The first in a row of three 110 kV bushings on a transformer's roof stands on an oil-tight housing, which also encloses a current transformer 320 mm across and 140 mm high. Measured from the centre of the housing's foot on the flat roof, a separate top flange with a 380.3 mm hole has its gasket floor at 385 mm; an insulating filler 365 mm across comes down inside with the bushing to 233 mm, notched round the pipes and the neck named next; two 33.7 mm gas pipes enter from left and right in one line along the row, 220 mm up and 80 mm in front of the axis; and a terminal box's 42 mm neck enters from the front at 235 mm. Sixty a year must bear full vacuum, 0.55 bar, oil at 100 °C, weather from −25 to +40 °C, and a 1 kN sideways pull on the bushing's terminal, 2040 mm above the roof.

The housing is a plain cylinder of 6 mm S235 plate, rolled to 380 mm outside and closed by a welded seam, which is ground flush inside for the filler and outside for the top flange's hole. It welds directly to the roof and to the top flange. It is 385 mm high, so its upper edge ends level with the gasket floor.

The wall is chosen from the inside. At 6 mm the bore is 368 mm, which passes the 365 mm filler with 1.5 mm a side and leaves 24 mm round the current transformer. An 8 mm wall would leave 364 mm, and the filler would not go in.

Strength is ample. The terminal's pull gives 1000 × 2040 / (π × 187² × 6) = 3 MPa at the foot, and full vacuum adds 0.101 × 190 / 6 = 3 MPa.

Two 34 mm holes, bored parallel to the row, let the gas pipes run straight in although they lie 80 mm off the axis. A 42.25 mm hole in front takes the terminal box's neck.

The model, in build123d:

```python
"""Turret: the housing under a bushing; k counts the row from 0. Gas pipes enter the first two from both sides and the last from the left only; one more enters the middle one from behind."""

from types import SimpleNamespace as Sizes
from build123d import *

HIGH_Z = 3060
ROOF_T = 20
HIGH_TOP = HIGH_Z + ROOF_T
DN25, DN50, DN80 = (33.7, 3.2), (60.3, 4), (88.9, 4)
SLIP = 0.3  # a hole is this much over the pipe or boss that is welded into it
HOLE_25, HOLE_50, HOLE_80 = (round(pipe[0] + SLIP, 1) for pipe in (DN25, DN50, DN80))
TURRET = Sizes(d=460, bore=380, t=20, circle=420, bolts=8, m=16, start=22.5, recess=398)
NOZZLE_D = 42
RELAY_Y = -580
RELAY_Z = 3300
HV_Y = -500
TURRET_H = 385
TURRET_T = 6
CT_BOX_Z = 3315
CT_BOX_HOLE = NOZZLE_D + 0.25
CUT = Mode.SUBTRACT


def boss(d, span, at=((0, 0),), axis="z", mode=Mode.ADD):
    """Cylinders over a span of the axis; at gives the two other coordinates in the order x, y, z."""
    k = "xyz".index(axis)
    with Locations(*[(*p[:k], sum(span) / 2, *p[k:]) for p in at]):
        Cylinder(d / 2, abs(span[1] - span[0]), rotation=((0, 90, 0), (90, 0, 0), (0, 0, 0))[k], mode=mode)


def bore(d, span, at=((0, 0),), axis="z"):
    boss(d, span, at, axis, CUT)


def ring(d, inside, h, *holes):
    with BuildPart() as part:
        boss(d, (0, h))
        if inside:
            bore(inside, (0, h))
        for hole, places in holes:
            bore(hole, (0, h), places)
    return part.part


def tube(size, length):
    return ring(size[0], size[0] - 2 * size[1], length)


k = 0

with BuildPart() as part:
    add(tube((TURRET.bore, TURRET_T), TURRET_H))
    bore(HOLE_25, (-TURRET.bore, 0 if k == 2 else TURRET.bore), [(RELAY_Y - HV_Y, RELAY_Z - HIGH_TOP)], "x")
    bore(CT_BOX_HOLE, (-TURRET.bore, 0), [(0, CT_BOX_Z - HIGH_TOP)], "y")
    if k == 1:
        bore(HOLE_25, (0, TURRET.bore), [(0, RELAY_Z - HIGH_TOP)], "y")

result = part.part
```
